Eight soft light-guide cords, 1.5 mm thick, are the toy's glowing hair. Design the piece that holds their feet over one lamp and anchors them in the head. Heights are along the tuft's upright axis, from the head's centre.

The lamp is a 5 mm round-topped LED. Its flange, 5.8 mm across, ends at z = 6.7, and its dome peaks at z = 14.3. Above, the head has a downward-facing seat at z = 20.2 round a 7.2 mm hole, through which the cords leave and spread. Below the seat, two ribs face each other 9.9 mm apart and reach down 2 mm. The head closes round the piece from both sides.

All eight cords should be about equally bright. A child may pull the whole tuft upward with 70 N, or twist it. Indoor toy, 100,000 a year.

Light has to cross this piece, so it is clear SAN, injection moulded.

For even brightness every cord must stand over the 5 mm dome. Seven cords round an eighth do that. On a 1.8 mm radius neighbours are 1.56 mm apart, just enough for 1.5 mm cord, and the bundle is 5.1 mm across. Each outer cord has its own flute, and the middle one a deeper hole, so none can wander while the glue sets. Above, the bore widens to 6.4 mm and lets them fan out.

The lamp is glued into a 5.05 mm socket from below, with a 1 mm floor between its dome and the middle cord.

A head 9.6 mm square sits between the ribs, so it can't turn. It can't pass the 7.2 mm hole either: 70 N on about 47 mm² of seat is 1.5 MPa. The weak point is one cord pulled alone, with only 2.6 mm in glue, and that needs a test. The mould parts at the step under the head.

The part in FreeCAD (millimetres):

```python
"""Ferrule. About the tuft's axis, at its height in the head."""

import math
import FreeCAD as App
import Part
from FreeCAD import Vector

DRAFT, ROUND_DRAFT = 0.5, 1  # degrees, on the square head, the bores and the socket, and on the round shank
PLAY = 0.1  # over the lamp's dome, and how far inside the flutes' ridges the mouth's cone starts
RIB = 1.0
LEAD = 0.3  # lead-in of the lamp's socket
FIBRE_D = 1.5
BUNDLE_R = 1.8  # their feet are gathered on this circle, over the lamp's dome
FIBRE_ROOTS = {**{name: App.Rotation(Vector(0, 0, 1), k * 360 / 7).multVec(Vector(-1, 0, 0)) for k, name in enumerate("AGCDFHB")}, "E": Vector(0, 0, 0)}
FERRULE_W = 9.6
FERRULE_CORNER = 2
FERRULE_D = 7.8
FERRULE_STEP_Z = 14.6
FERRULE_TOP_Z = 20.2
FIBRE_FOOT_Z = 16.6
BUNDLE_TOP_Z, FLUTE_RIDGE_R, FERRULE_MOUTH_D, MIDDLE_FOOT_Z = 19.2, 2.3, 6.4, 15.4  # the middle fibre stands in a hole in the bore's floor
GLUE_GAP = 0.05  # on the diameter
HAIR_LAMP_Z = 5.7
LAMP_D = 5
LAMP_H = 8.6
LAMP_FLANGE_H = 1


def slope(degrees):
    return math.tan(math.radians(degrees))


def rounded_square(width, corner, z):
    half = width / 2
    flat = half - corner
    middle = flat + corner * math.sqrt(0.5)
    arc = Part.Arc(Vector(half, flat, z), Vector(middle, middle, z), Vector(flat, half, z)).toShape()
    side = Part.LineSegment(Vector(flat, half, z), Vector(-flat, half, z)).toShape()
    return Part.Wire([edge.rotated(Vector(0, 0, 0), Vector(0, 0, 1), 90 * k) for k in range(4) for edge in (arc, side)])


def ferrule_socket():
    """The room of the hair's lamp, above its flange."""
    foot, radius = HAIR_LAMP_Z + LAMP_FLANGE_H, (LAMP_D + GLUE_GAP) / 2
    tip = HAIR_LAMP_Z + LAMP_H + PLAY
    sides = Part.makePolygon([
        Vector(0, 0, tip),
        Vector(0, 0, foot),
        Vector(radius + LEAD, 0, foot),
        Vector(radius + LAMP_D * slope(DRAFT), 0, foot + LEAD),
        Vector(radius, 0, tip - radius),
    ])
    middle = radius * math.sqrt(0.5)
    dome = Part.Arc(Vector(radius, 0, tip - radius), Vector(middle, 0, tip - radius + middle), Vector(0, 0, tip)).toShape()
    profile = Part.Face(Part.Wire(sides.Edges + [dome]))
    return profile.revolve(Vector(0, 0, 0), Vector(0, 0, 1), 360)


foot, step, flute, depth = HAIR_LAMP_Z + LAMP_FLANGE_H, FERRULE_STEP_Z, (FIBRE_D + GLUE_GAP) / 2, FERRULE_TOP_Z - FIBRE_FOOT_Z
sections = []
for z in (step, FERRULE_TOP_Z):
    inset = (z - step) * slope(DRAFT)
    sections.append(rounded_square(FERRULE_W - 2 * inset, FERRULE_CORNER - inset, z))
head = Part.makeLoft(sections, True, True)
shank = Part.makeCone(FERRULE_D / 2 - (step - foot) * slope(ROUND_DRAFT), FERRULE_D / 2, step - foot, Vector(0, 0, foot))
ferrule = head.fuse(shank).removeSplitter()
ferrule = ferrule.cut(ferrule_socket())
# the bundle's bore, a flute for each outer fibre, the middle one's hole, and the mouth in which they fan out
ferrule = ferrule.cut(Part.makeCone(FLUTE_RIDGE_R, FLUTE_RIDGE_R + depth * slope(DRAFT), depth, Vector(0, 0, FIBRE_FOOT_Z)))
for root in FIBRE_ROOTS.values():
    if root.Length:
        ferrule = ferrule.cut(Part.makeCone(flute, flute + depth * slope(DRAFT), depth, root * BUNDLE_R + Vector(0, 0, FIBRE_FOOT_Z)))
ferrule = ferrule.cut(Part.makeCone(flute, flute + depth * slope(DRAFT), depth, Vector(0, 0, MIDDLE_FOOT_Z)))
ferrule = ferrule.cut(Part.makeCone(FLUTE_RIDGE_R - PLAY, FERRULE_MOUTH_D / 2, FERRULE_TOP_Z - BUNDLE_TOP_Z + RIB, Vector(0, 0, BUNDLE_TOP_Z - RIB)))

result = ferrule.removeSplitter()
Part.show(result)
```
